This part turns air pressure into torque on a steel shaft, whose knurled collar is 11 mm across and reaches 19.95 mm to each side of mid-length. It swings 180 degrees in a chamber of 16.8 mm radius that ends at ±18 mm, with 2.5 mm corners. A soft seal, moulded over it later, needs about 2.2 mm of room to the bore and end walls, and rings in the end walls' bores of 9.7 mm radius, out to ±19.3 mm. Opposite the blade, a fixed seal rubs on the hub at a radius of 9.7 mm, over the full swing. Air at 8 bar presses on either face, and each stop strikes back with up to 790 N at a radius of 12.4 mm. It works at 0 to 60 °C, and 20,000 are needed a year.

Moulding PA6-GF30 straight round the shaft saves a joint. When a stop halts the load, up to 7 N m passes through the collar, but the shear at its surface is only about 1 MPa.

The blade is 4.4 mm thick and 31.6 mm long. Air at 8 bar bends its root with 7 MPa. A stop's blow alone makes 790 × 2.7 / 102 = 21 MPa, which glass-filled polyamide bears. The root has a 0.8 mm radius.

The fixed seal must never cross a mould seam. The half of the hub it runs on is therefore one smooth face, whose flanks go straight on for 1.5 mm past each end of the swing before the mould parts.

At both ends the hub steps down to a neck of 7.5 mm radius, which leaves room for the sealing rings. Four 2 mm holes through the blade let the seal's two skins join.

The part in build123d (millimetres):

```python
"""Vane."""

import functools
from math import radians, tan
from build123d import *

DRAFT = 1
HUB_R = 9.7
CHAMBER_Z, CORNER_R = 18, 2.5
COLLAR_D = 11
BLADE_T, BLADE_ROOT, BLADE_R = 4.4, 0.8, 14.5
SEAL_H = 2.2  # room between the vane and the walls that its seal runs on
RING_L = 2.5  # of the neck at each end of the hub
HUB_Z = CHAMBER_Z + 1.3
BLADE_Z, RING_Z, NECK_R = CHAMBER_Z - SEAL_H, HUB_Z - RING_L, HUB_R - SEAL_H
TRACK_PAST = 1.5  # the hub's running face goes on this far at both ends of the swing, before the mould's seams
KEYING_D, KEYING_PITCH, KEYING_COUNT = 2, 8, 4  # holes that tie the two skins together
BUMPER_R = 12.4


def slope(angle):
    return tan(radians(angle))


def paddle(near, far, half_length, corner, x=0):
    """An outline in the blade's plane, from near to far along Y, with its far corners rounded."""
    with BuildSketch(Plane.YZ.offset(x)) as outline:
        with Locations(((near + far) / 2, 0)):
            Rectangle(abs(far - near), 2 * half_length)
        fillet(outline.vertices().group_by(Axis.X)[-1 if far > near else 0], corner)
    return outline.sketch


@functools.cache
def make_vane():
    """Hub and blade, moulded round the shaft's knurl."""
    with BuildPart() as vane:
        # Hub: opposite the blade, the fixed seal runs on its upper half, whose flanks go straight on
        with BuildSketch():
            Circle(HUB_R)
            with Locations((0, -TRACK_PAST / 2)):
                Trapezoid(2 * (HUB_R + TRACK_PAST * slope(DRAFT)), TRACK_PAST, 90 - DRAFT)
        extrude(amount=RING_Z, both=True)
        Cylinder(NECK_R, 2 * HUB_Z)
        extrude(paddle(-NECK_R, -BLADE_R, BLADE_Z, CORNER_R - SEAL_H), amount=BLADE_T / 2, both=True)
        fillet([e for e in vane.edges().filter_by(Axis.Z) if -HUB_R < e.center().Y < -NECK_R], BLADE_ROOT)
        Cylinder(COLLAR_D / 2, 2 * HUB_Z, mode=Mode.SUBTRACT)
        with BuildSketch(Plane.YZ):
            with Locations((-BUMPER_R, 0)), GridLocations(0, KEYING_PITCH, 1, KEYING_COUNT):
                Circle(KEYING_D / 2)
        extrude(amount=BLADE_T, both=True, mode=Mode.SUBTRACT)
    return vane.part


result = make_vane()
```
